Three identical pins locate a sealed 200 mm wafer pod on the fixed port door of a loader. Please design the pin.

The port door is a 12 mm aluminium plate; its top face is the datum. Each pin has a reamed 4 mm hole right through the plate. Seen from the port's centre, the holes are at (-107, 0), (111, -100) and (111, 100) mm. The pod's door lies flat on the plate, and its sockets take pins of 6 mm diameter that stand 7.5 mm above the face. Nothing may project below the plate.

An operator lowers the pod by hand, so it never arrives quite centred. At worst the pod's full 60 N pushes sideways on the tip of one pin. The pins stand next to open wafers: they may not shed particles or work loose, and they are wiped with alcohol. With 300 loaders a year, we need 900.

This is a small round part that has to guide, locate and stay put, so it is turned from bar. 303 stainless cuts cleanly and, once passivated, needs no coating that a pod could rub off.

- **Head:** 6 mm across for the first 4 mm, which locates the pod. Above that it tapers to 2.8 mm at 7.5 mm height, so the tip still finds its socket when the pod is 1.6 mm off centre.
- **Shank:** 4.02 mm in the 4 mm hole, a press fit with no screw or glue near the wafers. The last millimetre tapers to 3.2 mm to start it straight. At 9 mm long it ends 3 mm inside the plate.
- **Shoulder:** the step from 4 to 6 mm seats on the plate and sets the height.
- **Strength:** the shank is the weakest section. 60 N × 7.5 mm / 6.3 mm³ = 71 MPa, which 303 carries easily.

Shank and locating diameter are turned in one chucking, so they run true to each other; the point follows in a second.

CAD program (build123d, mm):

```python
"""Pod pin."""

from build123d import *

PRESS = 0.02
POD_PIN_SHANK, POD_PIN_HEAD = [(1.6, -9), (2 + PRESS / 2, -8), (2 + PRESS / 2, 0)], [(3, 0), (3, 4), (1.4, 7.5)]  # radius, height


def outline(*corners):
    """A polygon; a third number rounds that corner."""
    points = [corner[:2] for corner in corners]
    if sum(a[0] * b[1] - a[1] * b[0] for a, b in zip(points, points[1:] + points[:1])) < 0:
        points.reverse()
    with BuildSketch() as shape:
        Polygon(*points, align=None)
        for u, v, radius in (corner for corner in corners if len(corner) == 3 and corner[2]):
            fillet(shape.vertices().sort_by_distance((u, v, 0))[0], radius)
    return shape.sketch


def turned(*profile, mode=Mode.ADD):
    """Revolves a profile of (radius, z) about the z axis."""
    revolve(Plane.XZ * outline(*profile), Axis.Z, mode=mode)


with BuildPart() as pin:
    turned((0, POD_PIN_SHANK[0][1]), *POD_PIN_SHANK, *POD_PIN_HEAD, (0, POD_PIN_HEAD[-1][1]))

result = pin.part
```
